We need a lid for the small battery box on the base of an industrial robot arm. It keeps dust and weld spatter off the back-up cells, and comes off when they are changed.

Datum: the centre of the box's top rim, x toward the arm, y sideways, z up.
- The box is an open tube, 55 mm along x and 130 along y, with 2 mm walls and 6 mm outer corner radii. It has no fixing of its own: the lid must hold it down.
- Two pillars with M4 threads, 8 mm deep, stand inside at (21.25, −58.75) and (−21.25, 58.75). They end 0.5 mm below the rim.
- The arm's turning body sweeps over the box 6.5 mm above the rim, and between the rim and that height it passes 26 mm ahead of the box's front wall.

Expect knocks from tools and boots. We build 800 arms a year, with one lid each.

The lid has to cover the box, clamp it, and stay under 6.5 mm high, screws included. A flat plate does all three.

I laser-cut it from 3 mm mild steel and powder-coat it. The plate is 66 × 130 mm with 6 mm corners. It lies flush with the box on three sides and overhangs it by 11 mm toward the arm, inside the 26 mm that is free there.

Two 4.5 mm holes match the pillars. Each is countersunk to 8.96 mm for an M4 head, which takes (8.96 − 4.5)/2 = 2.2 mm of the thickness, so the heads lie flush and the top stays 3.5 mm clear of the turning body.

Because the pillars end 0.5 mm low, the screws pull the lid onto the rim and not onto the pillars. That grips the box between lid and base.

The model, in CadQuery:

```python
"""Battery lid. The origin is on the floor, on the axis of the arm's turning body; the brief's datum lies at (-287.5, 0, 205.5)."""

import cadquery as cq

CLEARANCE = {3: 3.4, 4: 4.5, 5: 5.5, 6: 6.6, 8: 9, 10: 11, 12: 13.5}
COUNTERSINK = {3: 6.72, 4: 8.96}  # ISO 10642

BATTERY_SEAT = 145
BATTERY_X = -287.5
BATTERY_BOX = (55, 130, 60.5)
BATTERY_LID, LID_T = (-315, -249, -65, 65, 6), 3  # x from and to, y from and to, corner radius
PILLAR_SPOTS = [(BATTERY_X + 21.25 * side, -58.75 * side) for side in (1, -1)]  # they fill two corners of the box and end short of it, so the lid clamps it

x0, x1, y0, y1, radius = BATTERY_LID

lid = (
    cq.Workplane("XY", origin=(x0, y0, BATTERY_SEAT + BATTERY_BOX[2]))
    .box(x1 - x0, y1 - y0, LID_T, centered=False)
    .edges("|Z")
    .fillet(radius)
    .faces(">Z")
    .workplane(origin=(0, 0, 0))
    .pushPoints(PILLAR_SPOTS)
    .cskHole(CLEARANCE[4], COUNTERSINK[4], 90)
)

result = lid
```
